Needed: a guide for the piston rod of an air gripper, 500 a year.

- The hardened rod is 12.96 mm in diameter. It slides 18 mm at 150 mm/s, a million times, greased only at assembly.
- Side load on the guide is up to 1,590 N.
- The aluminium housing offers a seat of 19 H7, 8.7 mm deep from the floor of a slot to a shoulder. It is open upward.
- Under the shoulder lies the rod's O-ring, in a gland 16.4 mm wide that has no roof of its own. This part must close it, and stay put against 280 N of air pressure and rod friction at up to 60 °C.
- Dirt can collect on the slot's floor.
- The head on the rod comes down to 11.7 mm above the shoulder.

Side load with little grease points to phosphor bronze against the hardened rod. The outside and bore are turned in one chucking, which keeps them concentric.

At 11 mm long, less its chamfers, the bush bears 1,590 ÷ (13 × 10.4) = 12 MPa. Its top then stands 2.3 mm above the slot's floor, out of the dirt, and 0.7 mm below the head at the bottom of the stroke.

The bush has to hold the O-ring in by its grip alone, so the outside is 19.06 h7. In the H7 seat that is 0.018 to 0.060 mm tight. I estimate a grip of 830 N at 60 °C, to be confirmed by a push-out test. The bore measures 13 mm once pressed in, which gives the rod 0.04 mm of play.

All edges have the same 0.3 mm chamfer, so the fitter can put it in either way up.

The part in CadQuery (millimetres):

```python
"""Rod bush. It goes in either way up. The bore is given as pressed in."""

import cadquery as cq

EDGE = 0.3  # broken edges and hole mouths
ROD_D = 13
BUSH_D = 19
BUSH_L = 11
BUSH_PRESS = 0.06

bush = (
    cq.Workplane("XY")
    .circle((BUSH_D + BUSH_PRESS) / 2)
    .circle(ROD_D / 2)
    .extrude(BUSH_L)
    .edges("%CIRCLE")
    .chamfer(EDGE)
)

result = bush
```
